All earth conductors of a wall-mounted transfer switch panel meet on this bar, which also bonds the galvanised steel mounting plate it lies on. Six M6 studs stand 18 mm out of the plate. Take the corner stud as zero, x to the right and y up. The studs are then at (0, 0), (0, -21.5), (0, -43), (-21.5, 0), (-43, 0) and (-64.5, 0) mm.

Each stud takes one cable lug, a 14 mm conical washer and a nut; washer and nut are 6.7 mm high together. The earths may be as large as the 35 mm² supply conductors, and the bar must not be the weakest piece in a fault.

The cabinet's side wall is 24.5 mm to the right of zero and its floor 98.5 mm below. A contactor's foot begins 27.5 mm above. It is indoors, with about 55 °C inside the cabinet. We need 1,000 a year.

Six studs in two rows ask for one conductor that turns the corner without a joint, so the bar is a flat L. It is copper ETP, left bare so that lugs and plate touch metal. At 1,000 a year a laser cuts the outline and holes without a die, and tumbling takes off the burrs.

Both legs are 20 mm wide and 4 mm thick. The weakest section is at a stud hole: (20 - 6.6) x 4 = 53.6 mm², still more than a 35 mm² earth. The thickness also leaves room on the studs: 18 - 4 - 6.7 = 7.3 mm for the lug's tongue.

The 6.6 mm holes give 0.6 mm of play, so that the bar drops over all six studs at once. The long leg runs on to 86 mm below the corner stud and has a 5 mm hole near its end. Corners are rounded to 2 mm.

The part in CadQuery (millimetres):

```python
"""Earth bar."""

import cadquery as cq

BAR_W = 20
BAR_L = 96
BAR_T = 4
BAR_PITCH = 21.5
BAR_HOLES = [(0, -2 * BAR_PITCH), (0, -BAR_PITCH), (0, 0)]  # body, door, control terminal
BAR_HOLES += [(-i * BAR_PITCH, 0) for i in (1, 2, 3)]  # an arm with M6 studs for the earths of mains, generator and load

bar = (
    cq.Workplane("XY")
    .moveTo(BAR_W / 2, BAR_W / 2)
    .vLine(-BAR_L)
    .hLine(-BAR_W)
    .vLine(BAR_L - BAR_W)
    .hLine(-3 * BAR_PITCH)
    .vLine(BAR_W)
    .close()
    .extrude(BAR_T)
    .edges("|Z")
    .fillet(2)
    .faces(">Z")
    .workplane(origin=(0, 0, 0))
    .pushPoints(BAR_HOLES)
    .hole(6.6)
    .pushPoints([(0, BAR_W / 2 - BAR_L + 8)])
    .hole(5)
)

result = bar
```
